- Carries torque from a servomotor across a robot's forearm to a reducer.
- Positions are in mm along the shaft from the forearm's middle plane, positive toward the motor.
- Motor: male spline, module 1, 30 teeth, from 62 to 94, with a 40 diameter shoulder at 94.
- Reducer: splined socket, module 1, 17 teeth, mouth at -94, closed floor at -116.5.
- A 22 × 35 × 7 lip seal sits from -89 to -82 and keeps the reducer's oil in. Next to it is a 28 diameter hole, from -82 to -74.
- The shaft goes in from the motor side, through the fitted seal.
- Peak torque: 9,500 Nm at the joint / (250 × 0.8) = 48 Nm. Speed: up to 4,670 rpm.
- 2,000 a year.

Both ends need splines and the middle needs a seal track, so I turn the shaft from 16MnCr5, cut the splines, case-harden it and grind the track.

It is 210 mm long, from -116 to 94. Between the reducer's floor and the motor's shoulder that leaves 0.5 mm of end play, so it needs no clip.

The reducer end has 17 teeth on a 19 mm diameter. It passes the 22 mm seal lip without cutting it. Behind the teeth a 14.2 mm neck, 8.5 mm long, lets a gear shaper's cutter run out. I don't hob these teeth: the usual 50 mm hob needs √(25² − 21.25²) = 13.2 mm before the 22 mm shoulder, and would cut nearly 5 mm into the seal track. The neck is the weakest section: 16 × 48,000 / (π × 14.2³) = 85 MPa in shear, which is modest for this steel.

The motor end grows to 44 mm round the 30-tooth socket, leaving nearly 6 mm of wall outside the teeth. A 33 mm relief at the bottom of the socket gives the cutter somewhere to end.

CAD program (build123d, mm):

```python
"""A3 shaft."""

import math
from collections import namedtuple
from build123d import *

UP = (0, 0, 1)
Seat = namedtuple("Seat", "name places d height inner lead", defaults=(0, 0))  # a round face or bore, open above its floor
Flat = namedtuple("Flat", "name places length width height")  # a face that is milled across
Groove = namedtuple("Groove", "name places d width outside", defaults=(False,))  # an undercut below each place
Slot = namedtuple("Slot", "name places width length height")  # round about each place, and open along its x
Turned = namedtuple("Turned", "start outside inside", defaults=((),))  # steps of (diameter, where it ends)
Teeth = namedtuple("Teeth", "module count start end")
Plug = namedtuple("Plug", "thread nut height rise outlet length")
Motor = namedtuple("Motor", "square length flange pilot pcd screw shaft spline splined end_screw stator journal o_ring kilograms plug")


def polar(radius, angle):
    return radius * math.cos(math.radians(angle)), radius * math.sin(math.radians(angle))


def evenly(count, first=0):
    return [first + 360 * k / count for k in range(count)]


LEAD = 0.5
PRESSURE_ANGLE, BACKLASH, SPLINE_PLAY = 20, 0.03, 0.01
MAIN_PLUG = Plug(36, 46, 48, 30, 32, 62)
MAIN_MOTOR = Motor(square=180, length=215, flange=16, pilot=130, pcd=200, screw=12, shaft=58, spline=30, splined=32, end_screw=10, stator=156, journal=40, o_ring=135, kilograms=25, plug=MAIN_PLUG)
A3_SHAFT = Turned(-116, [(19, -98), (14.2, -89.5), (22, -72), (24, 46), (44, 94)], [(0, 52), (33, 60), (28.3, 94)])  # z runs from the forearm's middle plane toward the motor
A3_SHAFT_TEETH, A3_SHAFT_SOCKET = [Teeth(1, 17, -116, -98)], Teeth(1, MAIN_MOTOR.spline, 60, 94)


def hull(circles):
    """The face that a band wraps round circles (x, y, radius), taken anticlockwise; at an inside corner it passes straight by."""
    if len(circles) == 1:
        return Pos(*circles[0][:2]) * Face(Wire.make_circle(circles[0][2]))
    lines = []
    for (x0, y0, r0), (x1, y1, r1) in zip(circles, circles[1:] + circles[:1]):
        out = math.degrees(math.atan2(y1 - y0, x1 - x0) - math.acos((r0 - r1) / math.dist((x0, y0), (x1, y1))))
        lines.append((Vector(x0, y0) + Vector(*polar(r0, out)), Vector(x1, y1) + Vector(*polar(r1, out)), out))
    edges = []
    corners = []
    for (x, y, r), before, after in zip(circles, lines[-1:] + lines[:-1], lines):
        turn = (after[2] - before[2]) % 360
        if turn > 255 and len(circles) > 2:
            point = Vector(x, y) + Vector(*polar(r / math.cos(math.radians(180 - turn / 2)), before[2] + turn / 2 - 180))
            corners.append((point, None, point))
        else:
            corners.append((before[1], Vector(x, y) + Vector(*polar(r, before[2] + turn / 2)), after[0]))
    for corner, following in zip(corners, corners[1:] + corners[:1]):
        if corner[1] is not None:
            edges.append(Edge.make_three_point_arc(*corner))
        edges.append(Edge.make_line(corner[2], following[0]))
    return Face(Wire(edges))


def spun(points, place=Location(), curve=()):
    """A profile of (radius, height) turned about z; curve continues it as a spline."""
    corners = [(r, 0, z) for r, z in points]
    edges = [Edge.make_line(a, b) for a, b in zip(corners, corners[1:])]
    if curve:
        edges.append(Edge.make_spline([Vector(r, 0, z) for r, z in curve]))
    else:
        edges.append(Edge.make_line(corners[-1], corners[0]))
    return place * Solid.revolve(Face(Wire(edges)), 360, Axis.Z)


def envelope(steps, sense):
    """The steps without their grooves: sense is 1 for an outside, -1 for a bore."""
    sizes = [sense * d for d, _ in steps]
    return [(sense * min(max(sizes[:k + 1]), max(sizes[k:])), end) for k, (_, end) in enumerate(steps)]


def contour(start, steps, sense):
    """The (radius, z) corners of a row of turned steps, with a lead-in at each open edge."""
    plain, points = envelope(steps, sense), []
    for k, (d, end) in enumerate(steps):
        begin = steps[k - 1][1] if k else start
        for z, other, way in ((begin, k - 1, 1), (end, k + 1, -1)):
            drop = sense * (d - plain[other][0]) / 2 if 0 <= other < len(steps) else d
            corner = [(d / 2 - sense * LEAD, z), (d / 2, z + way * LEAD)] if d and d == plain[k][0] and drop > 1.5 * LEAD else [(d / 2, z)]
            points += corner[::way]
    return points


def turned(shape):
    outside = contour(shape.start, shape.outside, 1)
    inside = contour(shape.start, shape.inside or [(0, shape.outside[-1][1])], -1)
    points = outside + inside[::-1]
    solid_ends = [k for k, (r, _) in enumerate(points) if r == 0]
    for k in solid_ends[::-1]:
        if points[k - 1][0] == 0 and points[(k + 1) % len(points)][0] == 0:
            del points[k]
    return spun(points)


def flank(module, count, play, tip, root, steps=2):
    """Radii and half-angles of an involute tooth, from root to tip; tip and root count in modules from the pitch circle."""
    pitch = module * count / 2
    base = pitch * math.cos(math.radians(PRESSURE_ANGLE))
    rolled = lambda r: math.tan(math.acos(base / r)) - math.acos(base / r)
    low, high = pitch - root * module, pitch + tip * module
    foot = max(base, low)
    radii = ([low] if low < base - 0.05 else []) + [foot + (high - foot) * k / steps for k in range(steps + 1)]
    return [(r, math.degrees((math.pi * module / 2 - play) / (2 * pitch) + rolled(pitch) - rolled(max(r, base)))) for r in radii]


def toothed(module, count, play, tip):
    """The face of a gear or splined shaft, with a tooth on the x axis."""
    side, edges = flank(module, count, play, tip, 1.25), []
    for middle in evenly(count):
        rising, falling = ([polar(r, middle + way * half) for r, half in side] for way in (-1, 1))
        for points in (rising, falling):
            edges += [Edge.make_line(*points[:2])] * (len(points) > 3) + [Edge.make_three_point_arc(*points[-3:])]
        edges += [Edge.make_line(rising[-1], falling[-1]), Edge.make_line(falling[0], polar(side[0][0], middle + 360 / count - side[0][1]))]
    return Face(Wire(edges))


def socket_outline(teeth):
    """The corners of a splined bore."""
    side = flank(teeth.module, teeth.count, -SPLINE_PLAY, 1.15, 0.9, steps=4)
    return [polar(r, middle + way * half) for middle in evenly(teeth.count) for way in (-1, 1) for r, half in side[::-way]]


def tooth_play(teeth):
    return BACKLASH if teeth.module > 1 else SPLINE_PLAY


def cut_teeth(teeth):
    outside = Face(Wire.make_circle(teeth.module * (teeth.count / 2 + 1.5)), [toothed(teeth.module, teeth.count, tooth_play(teeth), 1.1).outer_wire()])
    extrude(Pos(0, 0, teeth.start) * outside, teeth.end - teeth.start, dir=UP, mode=Mode.SUBTRACT)


def cut_socket(teeth):
    extrude(Pos(0, 0, teeth.start) * Face(Wire.make_polygon(socket_outline(teeth))), teeth.end - teeth.start, dir=UP, mode=Mode.SUBTRACT)


def cutter(feature):
    """What one machined feature takes away, about its own place."""
    if isinstance(feature, Flat):
        return Solid.make_box(feature.length, feature.width, feature.height, Plane((-feature.length / 2, -feature.width / 2, 0)))
    if isinstance(feature, Slot):
        return Solid.extrude(hull([(x, 0, feature.width / 2) for x in (0, feature.length)]), (0, 0, feature.height))
    r = feature.d / 2
    if isinstance(feature, Groove):
        inner, outer = (r, r + 40) if feature.outside else (0, r)
        return spun([(inner, 0), (outer, 0), (outer, -feature.width), (inner, -feature.width)])
    if isinstance(feature, Seat):
        mouth = [(r, feature.height - feature.lead)] * bool(feature.lead) + [(r + feature.lead, feature.height)]
        return spun([(feature.inner / 2, 0), (r, 0), *mouth, (feature.inner / 2, feature.height)])
    core = r - feature.pitch / 2
    thread = [(r, -feature.thread), (core, -feature.thread)] * bool(feature.thread)
    return spun([(0, 0), (r, 0), *thread, (core, -feature.depth), (0, -feature.depth - core * math.tan(math.radians(31 if feature.reamed else 20)))])


def machine(features):
    for feature in features:
        with Locations(feature.places):
            add(cutter(feature), mode=Mode.SUBTRACT, clean=False)


shape = A3_SHAFT
teeth = A3_SHAFT_TEETH
socket = A3_SHAFT_SOCKET
features = ()

with BuildPart() as piece:
    add(turned(shape))
    for row in teeth:
        cut_teeth(row)
    if socket:
        cut_socket(socket)
    machine(features)

result = piece.part
```
